- Stiffens the long side of a 2000 x 1000 x 12 mm welding table top and holds two of its removable legs.
- Datum: middle of its upper edge, which is welded to the underside of the top.
- Its inner face lies 25 mm inside the top's edge. Bolt heads and washers, 12.5 mm in all, must not stand out beyond that edge.
- End strips 10 mm thick meet its inner face, their outer faces at ±985 mm. Ribs 6 mm thick meet it at ±200 and ±600 mm.
- Legs: 60 mm wide, centred at ±945 mm, each pulled against the inner face by an M12 bolt 50 mm down with 33 kN. The leg's end must bear on the top.
- Bending: top, both long sides and two 6 mm ribs of equal depth act as one beam over 1890 mm. 9.81 kN spread evenly may sag it 1 mm.
- Top and strips together: at most 120 mm deep.
- 600 a year.

Sag sets the depth. With strips 80 mm deep the section has I = 6.0e6 mm4 and sags 0.7 mm; at 60 mm deep it would sag 1.4 mm. With the 12 mm top this makes 92 mm, inside the 120 mm allowed.

The apron is a flat strip of S355, 1970 x 80 x 10 mm, laser-cut. Its ends finish flush with the outer faces of the end strips. At 10 mm thick it leaves 15 mm of overhang, enough to hide the 12.5 mm of bolt head and washers.

The two bolt holes are 14.5 mm for an M12. The play lets the leg slide up until its end touches the top before the bolt is tightened, so the bolt carries no weight. The holes are also wider than the plate is thick, which suits the laser.

The model, in CadQuery:

```python
"""Long apron. Lies flat; the edge at y = 0 meets the top, and -y is down."""

import cadquery as cq

TOP_L = 2000
OVERHANG, FRAME_H, APRON_T = 15, 80, 10
FRAME_L = TOP_L - 2 * OVERHANG
INNER_L = FRAME_L - 2 * APRON_T
LEG = 60
LEG_X = (INNER_L - LEG) / 2
LOW_BOLT = 50
M12_CLEAR = 14.5
length = FRAME_L
bolt_x = LEG_X
bolt_drop = LOW_BOLT

result = (
    cq.Workplane("XY")
    .center(0, -FRAME_H / 2)
    .rect(length, FRAME_H)
    .center(0, FRAME_H / 2)
    .pushPoints([(-bolt_x, -bolt_drop), (bolt_x, -bolt_drop)])
    .circle(M12_CLEAR / 2)
    .extrude(APRON_T / 2, both=True)
)
```
